Flush hatches on a die cart close against this piece, and their latch cam hooks behind it. Distances are from the latch-side edge of the opening and from the panel's outer face.
- Panel 6 mm thick; hatch 4 mm thick, its edge 3 mm inside the opening.
- The cam is 16 mm wide and 3 thick, with its front face 18 mm behind the outer face. It turns about an axis 42 mm inside the opening, and its tip ends 2 mm inside the edge.
- The hatch must not rattle much, yet the cam must turn by hand.
- Loads are slams and a pull by hand.
- Six hatches a cart, 360 pieces a year.

Three depths matter here: the hatch's back at 4 mm, the panel's back at 6 and the cam's front at 18. I cut the piece edgewise from 12 mm S235 plate, so one laser outline sets all three and no bending error adds up. The nose reaches 14 mm into the opening, which gives the hatch 11 mm to shut on and the cam 12 mm to hold. A 2 mm step takes up the difference between hatch and panel. The rear face lies 17.6 mm deep and leaves the cam 0.4 mm of play. Behind the panel the foot runs on for 26 mm, and is welded there. The pieces are tumbled, since the cam rubs on a cut edge.

CAD program (OpenSCAD, mm):

```openscad
// Striker.
// x runs from the edge of the opening away from the hatch, and y outward from
// the panel's outer face: the hatch shuts on its nose, and the cam runs behind it.

$fn = 96;

SKIN_T = 6;
DOOR_T = 4;
CAM_PLAY = 0.4;
CAM_W = -18;
STRIKER_T = 12;

module striker() {
    linear_extrude(STRIKER_T)
        polygon([
            [-14, -DOOR_T],
            [-14, CAM_W + CAM_PLAY],
            [26, CAM_W + CAM_PLAY],
            [26, -SKIN_T],
            [-1, -SKIN_T],
            [-1, -DOOR_T]
        ]);
}

striker();
```
